- Front housing of a submerged electric motor; it hangs the motor from an upright tube. 50 a year.
- Datum: where the tube's axis meets the motor's; z aft, y up.
- Upright tube: 24 mm outside, lower end at y = 40, with three 3.5 mm wires inside. Water may enter it.
- Motor tube: 70 mm bore, 78 outside, butts at z = 30; sealed joint.
- Bearing 22 x 7 mm, from z = -15 to -8.
- Resistor ring, 36 mm across, at z = -8; gives off 40 W.
- Brush board, 59 mm across, at z = 10; notched to 8 mm radius round each through-bolt's axis, with two holes for M3 screws at radius 24.5, 135 and 315 degrees from x towards y.
- Two M4 through-bolts at x = ±30, tips at z = 27.
- Winding: its rounded end reaches z = 31, with radius 24.7 at z = 38.
- Magnet spacer: a key 6.1 mm wide at the bottom, radius 31 to 34.8, reaching z = 36.2.
- Propeller behind, radius 88; shield it from the bottom.
- Thrust 92 N either way, in fresh water.

A streamlined nose, a vertical boss, a fin and a hollow inside make this a casting. At 50 a year I choose a cored sand casting in A356, and mill only the fits, holes and clearances. The metal also carries the resistor's 40 W into the water.

The body is 76 mm outside with a 62 mm cavity, so the wall is 7 mm. The boss is 36 mm, which leaves 5.9 mm round a 24.2 mm bore, 28 deep; a 4 mm cross hole takes a pin. Below the tube a well 6 mm deep has a separate 3.6 mm hole for each wire, so potting can keep the tube's water out. The skeg reaches y = -100, 12 mm below the propeller's tips.

A 69.9 mm spigot centres the motor tube. Its groove leaves 1.2 mm for a 1.5 mm O-ring, a squeeze of a fifth. The bolt bosses are milled back to 52 mm diameter to clear the winding. Two pillars carry the brush board, and a notch 6.35 mm wide takes the spacer's key.

The model, in build123d:

```python
"""Nose housing."""

import math
from build123d import *

UP = (Align.CENTER, Align.CENTER, Align.MIN)
DOWN = (Align.CENTER, Align.CENTER, Align.MAX)
SIDES = (1, -1)  # right, left
POD_PIN_D = 4
POD_PIN_AT = 14
POD_D = 76
NOSE_TIP, NOSE_WAIST, NOSE_FACE, SPIGOT_L, SPIGOT_D = -50, 0, 30, 8, 69.9
SPIGOT_END = NOSE_FACE + SPIGOT_L
GROOVE_D = 67.6
GROOVE_W = 2
GROOVE_AT = 2.5
CAVITY_D, CAVITY_FLOOR, PAD_D, PAD_Z = 62, -6.5, 38, -8
BOSS_D, BOSS_TOP, BOSS_FLOOR, BOSS_BORE, LEAD_HOLE = 36, 68, 40, 24.2, 16
CORE_PLACES = [(2.6, 4.2), (-2.6, 4.2), (0, -4)]
CORE_HOLE = 3.6
POTTING_L = 6
SKEG = [(-30, -26), (-30, 26), (-100, 28), (-100, 12)]  # y, z
SKEG_T, CAST_FILLET = 6, 2.5
BOLT_X = 30
BOLT_BOSS_D = 12
BOLT_TAP = 14
BOLT_DRILL = 17
WINDING_ROOM_D, WINDING_ROOM_L = 52, 10  # milled out of the bolts' bosses
KEY_W = 6.35
KEY_L = 2
PILLAR_R, PILLAR_D, PILLAR_ANGLE, PILLAR_TAP, PILLAR_DRILL = 24.5, 9, 135, 8, 10.5
PLATE_Z = 10
BEARING_SLIDE = 0.01
SEAT_LEAD_IN = 0.5
NOSE_BEARING = (8, 22, 7)


def turned(angle, radius):
    return radius * math.cos(math.radians(angle)), radius * math.sin(math.radians(angle))


ALONG_X = Rot(0, 90, 0)
ALONG_Y = Rot(-90, 0, 0)


def drilled(d, depth):
    """A drilled hole from z = 0 down, with its point."""
    with BuildPart() as hole:
        with BuildSketch(Plane.XZ):
            Polygon((0, 0), (0, -depth - 0.3 * d), (d / 2, -depth), (d / 2, 0), align=None)
        revolve(axis=Axis.Z)
    return hole.part


def tapped(d, core, thread_depth, drill_depth):
    return drilled(core, drill_depth) + Solid.make_cylinder(d / 2, thread_depth, Plane.XY.offset(-thread_depth))


BOLTS = [(side * BOLT_X, 0) for side in SIDES]
PILLARS = [turned(PILLAR_ANGLE + turn, PILLAR_R) for turn in (0, 180)]
BEARING_RELIEF = (16, 3)  # behind the nose bearing: diameter, depth
NOSE_SEAT_D, CORE_HOLE_END = NOSE_BEARING[1] + BEARING_SLIDE, CAVITY_D / 2 - 2.5


def nose_casting(face, boss_top):
    """The nose's outside, with the shaft's boss and the skeg."""
    with BuildPart() as casting:
        with BuildSketch(Plane.XZ):
            with BuildLine():
                EllipticalCenterArc((0, NOSE_WAIST), POD_D / 2, NOSE_WAIST - NOSE_TIP, start_angle=270, arc_size=90)
                Polyline((POD_D / 2, NOSE_WAIST), (POD_D / 2, face), (0, face), (0, NOSE_TIP))
            make_face()
        revolve(axis=Axis.Z)
        with Locations(ALONG_Y):
            Cylinder(BOSS_D / 2, boss_top, align=UP)
        for y in (SKEG[0][0], SKEG[2][0]):
            front, rear = sorted(z for at, z in SKEG if at == y)
            with BuildSketch(Plane.XZ.offset(-y)):
                with Locations((0, (front + rear) / 2)):
                    SlotOverall(rear - front, SKEG_T, rotation=90)
        loft()
        fillet([e for e in casting.edges().filter_by(GeomType.BSPLINE) if 25 < abs((e @ 0.5).Y) < 40], CAST_FILLET)  # roots of boss and skeg
    return casting.part


def nose_cavity(top, pillar_top):
    """The cored room, round the bosses for the bolts and the pillars for the brush plate."""
    with BuildPart() as cavity:
        for start, end in ((CAVITY_FLOOR, pillar_top), (pillar_top, top)):
            with BuildSketch(Plane.XY.offset(start)):
                Circle(CAVITY_D / 2)
                with Locations(*BOLTS):
                    Circle(BOLT_BOSS_D / 2, mode=Mode.SUBTRACT)
                if end == pillar_top:
                    with PolarLocations(PILLAR_R + 5, 2, PILLAR_ANGLE):
                        SlotCenterToCenter(10, PILLAR_D, mode=Mode.SUBTRACT)
                fillet([v for v in vertices() if abs(math.hypot(v.X, v.Y) - CAVITY_D / 2) < 0.01], CAST_FILLET)
            extrude(amount=end - start)
        fillet(cavity.edges().group_by(Axis.Z)[0], CAST_FILLET - 0.5)
    return cavity.part


def spigot_profile():
    """(radius, distance from the shoulder) along a spigot, with its O-ring groove and lead-in."""
    r, root = SPIGOT_D / 2, GROOVE_D / 2
    return [(r, 0), (r, GROOVE_AT), (root, GROOVE_AT), (root, GROOVE_AT + GROOVE_W), (r, GROOVE_AT + GROOVE_W), (r, SPIGOT_L - 0.5), (r - 0.5, SPIGOT_L)]


with BuildPart() as nose:
    add(nose_casting(NOSE_FACE, BOSS_TOP))
    with BuildSketch(Plane.XZ):
        Polygon((0, NOSE_FACE), *[(r, NOSE_FACE + z) for r, z in spigot_profile()], (0, SPIGOT_END), align=None)
    revolve(axis=Axis.Z)
    add(nose_cavity(SPIGOT_END, PLATE_Z), mode=Mode.SUBTRACT)
    with Locations((0, 0, PAD_Z)):
        Cylinder(PAD_D / 2, PLATE_Z - PAD_Z, align=UP, mode=Mode.SUBTRACT)
        CounterBoreHole(BEARING_RELIEF[0] / 2, NOSE_SEAT_D / 2, NOSE_BEARING[2], NOSE_BEARING[2] + BEARING_RELIEF[1])
        Cone(NOSE_SEAT_D / 2, NOSE_SEAT_D / 2 + SEAT_LEAD_IN, SEAT_LEAD_IN, align=DOWN, mode=Mode.SUBTRACT)
    with Locations((0, 0, SPIGOT_END)):
        Cylinder(WINDING_ROOM_D / 2, WINDING_ROOM_L, align=DOWN, mode=Mode.SUBTRACT)
        Box(KEY_W, POD_D, KEY_L, align=(Align.CENTER, Align.MAX, Align.MAX), mode=Mode.SUBTRACT)
    with Locations(Pos(0, BOSS_TOP) * ALONG_Y):
        CounterBoreHole(LEAD_HOLE / 2, BOSS_BORE / 2, BOSS_TOP - BOSS_FLOOR, BOSS_TOP - BOSS_FLOOR + POTTING_L)
        Cone(BOSS_BORE / 2, BOSS_BORE / 2 + SEAT_LEAD_IN, SEAT_LEAD_IN, align=DOWN, mode=Mode.SUBTRACT)
    with Locations(*[Pos(x, BOSS_FLOOR, z) * ALONG_Y for x, z in CORE_PLACES]):
        Cylinder(CORE_HOLE / 2, BOSS_FLOOR - CORE_HOLE_END, align=DOWN, mode=Mode.SUBTRACT)
    with Locations(Pos(0, BOSS_FLOOR + POD_PIN_AT) * ALONG_X):
        Cylinder(POD_PIN_D / 2, POD_D, mode=Mode.SUBTRACT)
    for x, y in BOLTS:
        add(Pos(x, y, SPIGOT_END) * tapped(4, 3.3, BOLT_TAP, BOLT_DRILL), mode=Mode.SUBTRACT)
    for x, y in PILLARS:
        add(Pos(x, y, PLATE_Z) * tapped(3, 2.5, PILLAR_TAP, PILLAR_DRILL), mode=Mode.SUBTRACT)

result = nose.part
```
